In an outer-rotor fan motor, a cup carries the ring magnet and closes its magnetic circuit. Datum: shaft axis, with z measured from the fan's outlet face.

- Magnet: four-pole ring, 20.35 mm outside, 17.7 mm inside, from z = 9.6 to 23.6. It is glued in and must sit central.
- A plastic hub, 24 mm outside, surrounds the cup and ends at z = 27.4.
- The hub's central boss, 8.4 mm across, passes through the cup's closed end to hold the shaft.
- The fixed motor base ends at z = 8.
- Torque at 6 W and 16,000 rpm: about 3.6 mN·m.
- Warm indoor air; 100,000 a year.

The cup has to conduct magnetic flux, so it is steel. DC01 is a drawing grade, and a press makes the shape fast: blank, draw in two strokes, pierce and trim. Zinc plating protects it from rust.

It is 21.6 mm across and 0.61 mm thick, which leaves 1.2 mm of plastic round it in the hub. It runs from z = 9, 1 mm clear of the motor base, to z = 25.4.

The inside is 20.38 mm wide, just over the magnet. The outer corner radius is 2 mm, so the inner one is 1.39 mm, more than twice the sheet's thickness. The magnet's edge meets the start of this inner curve at z = 23.6. The curve therefore both seats and centres the ring while the glue sets.

An 8.4 mm hole in the closed end lets the hub's boss through.

CAD program (CadQuery, mm):

```python
"""Rotor cup."""

import cadquery as cq

CUP_D, CUP_T, CUP_R, CUP_Z, CUP_TOP = 21.6, 0.61, 2, 9, 25.4
HUB_BOSS_D = 8.4


def dome(d, bottom, top, r):
    """A cylinder whose top edge is rounded."""
    return (
        cq.Workplane("XY", origin=(0, 0, bottom))
        .circle(d / 2)
        .extrude(top - bottom)
        .faces(">Z")
        .edges()
        .fillet(r)
    )


cup = dome(CUP_D, CUP_Z, CUP_TOP, CUP_R).cut(
    dome(CUP_D - 2 * CUP_T, CUP_Z, CUP_TOP - CUP_T, CUP_R - CUP_T)
)
hub_hole = cq.Workplane("XY").circle(HUB_BOSS_D / 2).extrude(CUP_TOP + 1)

result = cup.cut(hub_hole)
```
